- 8,000 a year: the rotating cup of a small outer-rotor motor that drives a drone's propeller directly.
- Heights are from the motor's mounting face, in mm.
- Inside it, bonded: a ring of 14 magnets, 4.5 g in all, 22.34 outside and 20 inside, from 4.5 to 12.6. The stator within is 19.5 across, and its windings reach 13.4.
- Below it: the fixed base, 24 across, whose bevelled rim rises to 3.0.
- Shaft: 3 diameter, pressed in, with a 4.2 collar whose top is at 15.5.
- On top: the propeller's seat, held by two M2 screws opposite each other, 7.6 from the axis. It is 20.4 across, with four notches to let the air out: 4.7 wide, open outward from 6.35 off the axis, and centred 55° to either side of each screw.
- Up to 9,000 rpm, 6.6 N of thrust and 0.11 N·m.
- Cooling air enters under the rim through 64 mm² and must leave at the top. The air is dry and dusty.

The cup closes the magnets' field, so it must be steel; aluminium would not carry the flux. The air gap is only 0.25 mm, so rim, magnet seat and shaft hole are turned in one chucking and run true to each other. Free-cutting steel suits that, and nickel plating keeps rust off.

The outside is 24 mm, flush with the base, and the wall is 0.8 mm round a 22.4 mm bore. Spin loads hardly matter: 4.5 g of magnets at 9,000 rpm stress the wall by about 1 MPa.

The roof is 2 mm thick, which gives the M2 screws five threads and the shaft a seat. The 2.98 mm hole is 0.02 mm tight on the shaft, and the collar sets the height.

Four 4.5 mm vents measure 64 mm², as much as comes in below. They lie clear of the screws and under the seat's notches, which leave about 60 mm² of them open, a little less than comes in. The rim ends at 3.4 mm, just above the base.

The part in build123d (millimetres):

```python
"""Motor bell. A steel cup that closes the magnets' field."""

import math
from build123d import *

BELL_D, BELL_LOW, BELL_TOP, BELL_ROOF = 24, 3.4, 17.5, 15.5
SEAT_SCREW = 7.6
CUT = Mode.SUBTRACT


def polar(r, angle):
    return r * math.cos(math.radians(angle)), r * math.sin(math.radians(angle))


def peg(spot, root, tip, d, draft=1.0, at=Plane.XY):
    """A boss or a cored hole, of diameter d at its tip and wider at its root."""
    base = Plane(at.from_local_coords((*spot, root)), x_dir=at.x_dir, z_dir=at.z_dir * (tip - root))
    if not draft:
        return Solid.make_cylinder(d / 2, abs(tip - root), base)
    return Solid.make_cone(d / 2 + abs(tip - root) * math.tan(math.radians(draft)), d / 2, abs(tip - root), base)


def pin(spot, z0, z1, d, at=Plane.XY):
    return peg(spot, z0, z1, d, 0, at)


def turned(*profile, at=Plane.XY):
    """A solid of revolution through (radius, height)."""
    return Solid.revolve(Face(Wire.make_polygon([at.from_local_coords((r, 0, z)) for r, z in profile])), 360, Axis(at.origin, at.z_dir))


VENT_ANGLES = 35, 145, 215, 325
VENTS = [polar(8.2, a) for a in VENT_ANGLES]
SEAT_SCREWS = [polar(SEAT_SCREW, a) for a in (90, 270)]
BELL_R = BELL_D / 2
BELL_WALL = 0.8
BELL_BORE = 2.98
VENT_D = 4.5
BELL_PROFILE = [(BELL_R, BELL_LOW), (BELL_R, BELL_TOP - 1.5), (BELL_R - 1.5, BELL_TOP)]
BELL_INSIDE = [(BELL_R - BELL_WALL, BELL_LOW), (BELL_R - BELL_WALL, BELL_ROOF), (BELL_BORE / 2, BELL_ROOF)]

with BuildPart() as part:
    add(turned(*BELL_PROFILE, (BELL_BORE / 2, BELL_TOP), *reversed(BELL_INSIDE)))
    add([pin(p, BELL_ROOF, BELL_TOP, VENT_D) for p in VENTS] + [pin(p, BELL_ROOF, BELL_TOP, 2) for p in SEAT_SCREWS], mode=CUT)

result = part.part
```
